This plate closes the back of a starter's gear case and carries motor and solenoid. Origin: pinion axis; depths run back from the front joint face.

- On the axis: ball bearing 37 x 7, shut in by a 1.5 mm spring strip, 41 mm across with three arms, 7.5 mm wide, that reach radius 31.75 at 45°, 220° and 290°.
- Idler pin, 8 mm, at (−35.02, 6.55), 10 deep. Dowel, 5 mm, at radius 40, 261°.
- M5 case screws at radius 37.2: 66°, 216°, 318°.
- Motor axis (−30.91, 24.59): tube spigot 65.4, shoulder 14 deep; M5 bolts at radius 37, 21.5° and 222.5°. Its 18.3 mm gear enters from behind.
- Solenoid axis (33.81, 9.06): seat 12 deep, M5 screws at radius 27, 15°, 150°, 240°; plunger 21.8; rubber gasket 25 x 31 x 2, squeezed to 1.6.
- A 22 mm socket passes at (29.8, 44.8).

The bearing pushes sideways with up to 1.4 kN, the idler's opposing push left out. Grease inside, road spray outside. 200,000 a year.

So many seats on one plate, at this volume, call for a die casting, in A380 aluminium. The plate is 5 mm thick, and bosses and a ring rise behind it only where a neighbour needs depth.

The bearing seat, idler hole and dowel slot are machined from the front in one set-up, so their pitches hold. The yoke's and solenoid's seats are milled from behind. At 1.4 kN the bearing presses on its seat with 1,400/(37 × 7) = 5.4 MPa, which the casting bears easily.

Pin and dowel together would fight any error of pitch, so the dowel's hole is a slot, 0.8 mm longer than wide, pointing at the idler pin. The spring strip lies in a recess of its own outline, 1.5 mm deep, flush with the joint.

The solenoid's seat would block the mounting bolt's socket, so the edge is scalloped there to a 12 mm radius.

CAD program (FreeCAD, mm):

```python
"""Centre plate. The origin lies on the pinion axis, 58 mm ahead of the front joint face, which is at z = -58; depths run towards -z."""

import FreeCAD as App
import Part
from FreeCAD import Vector
from math import acos, atan2, cos, degrees, radians, sin, tan


def polar(r, angle, about=(0, 0)):
    return about[0] + r * cos(radians(angle)), about[1] + r * sin(radians(angle))


def direction(a, b):
    return degrees(atan2(b[1] - a[1], b[0] - a[0]))


STOCK = 0.5
DRAFT = 1.5
CORE_DRAFT = 3
SLIP = 0.01
MOTOR_GEAR = (12, 1.25, 0.3)
IDLER_GEAR = (17, 1.25, 0)
CLUTCH_GEAR = (40, 1.25, 0)
MOTOR_OFFSET, MOTOR_ANGLE, SOLENOID_OFFSET, SOLENOID_ANGLE = 39.5, 141.5, 35, 15
IDLER_OFFSET = (IDLER_GEAR[0] + CLUTCH_GEAR[0]) * IDLER_GEAR[1] / 2
IDLER_TO_MOTOR = ((IDLER_GEAR[0] + MOTOR_GEAR[0]) / 2 + MOTOR_GEAR[2]) * IDLER_GEAR[1]
IDLER_ANGLE = MOTOR_ANGLE + degrees(acos((MOTOR_OFFSET**2 + IDLER_OFFSET**2 - IDLER_TO_MOTOR**2) / (2 * MOTOR_OFFSET * IDLER_OFFSET)))
MOTOR, IDLER, SOLENOID = polar(MOTOR_OFFSET, MOTOR_ANGLE), polar(IDLER_OFFSET, IDLER_ANGLE), polar(SOLENOID_OFFSET, SOLENOID_ANGLE)
CASE_R, CASE_ANGLES, BOSS_R = 37.2, (66, 216, 318), 5.5
CASE_SCREWS = [polar(CASE_R, a) for a in CASE_ANGLES]
BOLT_R, BOLT_ANGLES = 37, (21.5, 222.5)
BOLTS = [polar(BOLT_R, a, MOTOR) for a in BOLT_ANGLES]
EAR_R, EAR_ANGLES = 27, (0, 135, -135)
SOLENOID_SCREWS = [polar(EAR_R, SOLENOID_ANGLE + a, SOLENOID) for a in EAR_ANGLES]
DOWEL_ANGLE, DOWEL_D, DOWEL_SLOT, LUG_R = 261, 5, 0.8, 6.3  # the slot points at the idler's pin, and takes up errors of pitch
DOWEL = polar(40, DOWEL_ANGLE)
WEB_ANGLE = (CASE_ANGLES[0] + direction((0, 0), BOLTS[0])) / 2  # between the two screws that stand close
WEB = polar(33, WEB_ANGLE)
MOUNTS = [(polar(53.8, 56.4), 10.6, 9), (polar(61.4, 201.8), 13, 10.3)]  # centre, hole, ear radius
REAR_BEARING = (25, 37, 7)
DRUM_R = 32
DOME_R = 35.5
PLATE_Z, PLATE_BACK, SEAT_R = -58, -63, 29
CASE_HEAD_Z, SOLENOID_Z, SOCKET_R = -65, -70, 12  # room for a socket on the upper mounting bolt
CAN_BOSS_R, CAN_BOSS_Z, REAR_BOSS_Z = 17.5, -69.2, -69.3
BOLT_BOSS_Z, EAR_WAIST_Z, EAR_SPOT_D, LUG_MOUTH = -71, -64, 13, 7.6
RETAINER = (33, 41, 1.5)
RETAINER_ARM = (28, 8)
RETAINER_ANGLES = (45, 220, 290)
REAR_BEARING_Z = PLATE_Z - RETAINER[2] - REAR_BEARING[2] - 0.05
IDLER_PIN_D = 8
IDLER_PIN_L = 35
IDLER_PIN_Z = -68
IDLER_HOLE = (IDLER_PIN_Z - 1, IDLER_PIN_Z + IDLER_PIN_L + 1)
YOKE_Z = -72
REGISTER_D = 65.5
REGISTER_H = 2.5
PLUNGER_D = 21.8
CAN_GASKET = (25, 31, 2)
GASKET_GAP = 1.6


def drafted(r, at, z0, z1, angle):
    """A disc raised from height z0 to z1, narrowing by angle on the way."""
    height = abs(z1 - z0)
    return Part.makeCone(r, r - height * tan(radians(angle)), height, Vector(*at, z0), Vector(0, 0, z1 - z0))


def revolved(*corners, at=(0, 0)):
    """A round solid from the corners (r, z) of its half section."""
    points = [Vector(at[0] + r, at[1], z) for r, z in corners]
    section = Part.Face(Part.makePolygon(points + points[:1]))
    return section.revolve(Vector(*at, 0), Vector(0, 0, 1), 360)


def bore(d, z0, z1, at=(0, 0)):
    return Part.makeCylinder(d / 2, abs(z1 - z0), Vector(*at, min(z0, z1)))


def slot(length, width, angle, z0, z1, at):
    """A round-ended slot of the given overall length, with its middle at the point at."""
    x, r = (length - width) / 2, width / 2
    outline = [
        Part.LineSegment(Vector(-x, -r, 0), Vector(x, -r, 0)),
        Part.Arc(Vector(x, -r, 0), Vector(x + r, 0, 0), Vector(x, r, 0)),
        Part.LineSegment(Vector(x, r, 0), Vector(-x, r, 0)),
        Part.Arc(Vector(-x, r, 0), Vector(-x - r, 0, 0), Vector(-x, -r, 0)),
    ]
    solid = Part.Face(Part.Wire([e.toShape() for e in outline])).extrude(Vector(0, 0, z1 - z0))
    solid.Placement = App.Placement(Vector(*at, z0), App.Rotation(Vector(0, 0, 1), angle))
    return solid


def gear_tip(size):
    return size[1] * (size[0] / 2 + 1 + size[2])


def bearing_core(bearing, mouth, floor, at=(0, 0)):
    """The cored pocket for a bearing, with a relief that frees its inner ring."""
    r, deep, way = bearing[1] / 2, abs(floor - mouth), 1 if floor > mouth else -1
    corners = [(0, 0), (r - 0.3, 0), (r - 0.7, deep - STOCK), (r - 2, deep - STOCK), (r - 2.3, deep + 1), (0, deep + 1)]
    return revolved(*[(x, mouth + way * z) for x, z in corners], at=at)


def centre_plate_casting():
    front, ears = PLATE_Z + STOCK, SOLENOID_Z - STOCK
    body = drafted(DRUM_R + 0.8, (0, 0), front, PLATE_BACK, -CORE_DRAFT)
    for at, r in [(MOTOR, DOME_R), (SOLENOID, 15.2), (DOWEL, LUG_R + 0.2), (SOLENOID_SCREWS[0], LUG_R),
                  (polar(33, DOWEL_ANGLE), LUG_R + 0.2), *((at, 6.2) for at in [*CASE_SCREWS, *BOLTS, WEB])]:
        body = body.fuse(drafted(r, at, front, PLATE_BACK, -CORE_DRAFT)).removeSplitter()
    seat = Part.makeCone(SEAT_R + 0.2, SEAT_R, PLATE_Z - 1.5 - PLATE_BACK, Vector(*SOLENOID, PLATE_BACK))
    top = max(seat.Faces, key=lambda f: f.CenterOfMass.z)
    body = body.fuse(seat.makeFillet(2.5, top.Edges)).removeSplitter()
    body = body.cut(drafted(SOCKET_R, MOUNTS[0][0], PLATE_BACK, front, -CORE_DRAFT))

    # seats of the yoke and the can, and bosses
    yoke_seat, r = YOKE_Z - STOCK, REGISTER_D / 2
    bosses = [
        revolved((r - 2.2, PLATE_BACK), (DOME_R + 0.1, PLATE_BACK), (DOME_R - 0.2, yoke_seat), (r - 0.3, yoke_seat),
                 (r - 0.5, YOKE_Z + REGISTER_H + 0.4), (r - 1.8, YOKE_Z + REGISTER_H + 0.4), at=MOTOR),
        drafted(CAN_BOSS_R, SOLENOID, PLATE_BACK, CAN_BOSS_Z, CORE_DRAFT),
        drafted(REAR_BEARING[1] / 2 + 3.5, (0, 0), PLATE_BACK, REAR_BOSS_Z, CORE_DRAFT),
        drafted(8, IDLER, PLATE_BACK, IDLER_PIN_Z - 4, CORE_DRAFT),
    ]
    for at in CASE_SCREWS + [DOWEL]:
        bosses.append(drafted(BOSS_R, at, PLATE_BACK, CASE_HEAD_Z, CORE_DRAFT))
    register = drafted(r - 0.5, MOTOR, YOKE_Z + REGISTER_H + 0.4, yoke_seat, -CORE_DRAFT)
    for at in BOLTS:
        bosses.append(drafted(BOSS_R + 0.3, at, PLATE_BACK, BOLT_BOSS_Z, CORE_DRAFT).cut(register))
    for at in SOLENOID_SCREWS:
        bosses.append(drafted(BOSS_R + 0.3, at, PLATE_BACK, ears, DRAFT))
    near = SOLENOID_SCREWS[1]  # this boss grows into the yoke's seat
    heading = direction(near, MOTOR)
    height = PLATE_BACK - ears
    wide, narrow = 5, 5 - height * tan(radians(DRAFT))
    # drawn along +y, with the axis of its round end at the origin
    nose = Part.makeCone(narrow, wide, height, Vector(0, 0, ears), Vector(0, 0, 1), 180)
    section = Part.makePolygon([Vector(x, -3, z) for x, z in [
        (-wide, PLATE_BACK), (wide, PLATE_BACK), (narrow, ears), (-narrow, ears), (-wide, PLATE_BACK)]])
    growth = nose.fuse(Part.Face(section).extrude(Vector(0, 3, 0))).removeSplitter()
    growth.rotate(Vector(0, 0, 0), Vector(0, 0, 1), heading - 90)
    growth.translate(Vector(*polar(3, heading, near), 0))
    bosses.append(growth)
    for boss in bosses:
        body = body.fuse(boss).removeSplitter()

    # cored holes
    body = body.cut(bearing_core(REAR_BEARING, front, REAR_BEARING_Z))
    body = body.cut(drafted(gear_tip(MOTOR_GEAR) + 0.6, MOTOR, front, IDLER_PIN_Z - 4, -CORE_DRAFT))
    body = body.cut(drafted(PLUNGER_D / 2 + 0.7, SOLENOID, front, CAN_BOSS_Z, -2.5))
    body = body.cut(drafted(3.5, IDLER, front, IDLER_HOLE[0] + STOCK, CORE_DRAFT))
    body = body.cut(drafted(2, DOWEL, front, CASE_HEAD_Z, CORE_DRAFT))
    for at in CASE_SCREWS:
        body = body.cut(drafted(2.7, at, CASE_HEAD_Z, front, -2.5))
    for at in BOLTS:
        body = body.cut(revolved((0, front), (3.3, front), (2.7, BOLT_BOSS_Z), (2.8, yoke_seat), (0, yoke_seat), at=at))
    for at in SOLENOID_SCREWS:
        body = body.cut(revolved((0, front), (1.95, front), (1.5, EAR_WAIST_Z), (1.95, ears), (0, ears), at=at))
    return body.removeSplitter()


def retainer_pocket(play):
    reach, width = RETAINER_ARM
    floor = PLATE_Z - RETAINER[2]
    pocket = bore(RETAINER[1] + 2 * play, PLATE_Z, floor)
    for angle in RETAINER_ANGLES:
        w = width - 0.5 + 2 * play
        arm = slot(reach + w, w, angle, PLATE_Z, floor, polar(reach / 2, angle))
        pocket = pocket.fuse(arm).removeSplitter()
    return pocket


# the faces of the plate and of the yoke's seat
slab = Part.makeBox(200, 200, PLATE_Z - YOKE_Z, Vector(-100, -100, YOKE_Z))
plate = centre_plate_casting().common(slab)

plate = plate.cut(bore(REAR_BEARING[1] + SLIP, PLATE_Z, REAR_BEARING_Z))
plate = plate.cut(bore(IDLER_PIN_D + 2 * SLIP, PLATE_Z, IDLER_HOLE[0], IDLER))
register_z = YOKE_Z + REGISTER_H + 0.1
plate = plate.cut(
    bore(REGISTER_D, register_z, register_z - 10, MOTOR).cut(bore(REGISTER_D - 12, register_z, register_z - 10, MOTOR))
)
plate = plate.cut(retainer_pocket(0.25))
plate = plate.cut(bore(CAN_GASKET[1] + 0.2, SOLENOID_Z + GASKET_GAP, SOLENOID_Z, SOLENOID))
plate = plate.cut(
    slot(DOWEL_SLOT + DOWEL_D + 2 * SLIP, DOWEL_D + 2 * SLIP, direction(DOWEL, IDLER), PLATE_Z, CASE_HEAD_Z, DOWEL)
)
for at in SOLENOID_SCREWS:
    plate = plate.cut(bore(5, PLATE_Z, SOLENOID_Z, at)).cut(bore(EAR_SPOT_D, SOLENOID_Z, YOKE_Z, at))
plate = plate.cut(revolved((0, PLATE_Z - LUG_MOUTH / 2), (LUG_MOUTH / 2, PLATE_Z), (0, PLATE_Z), at=SOLENOID_SCREWS[0]))

result = plate.removeSplitter()
Part.show(result)
```
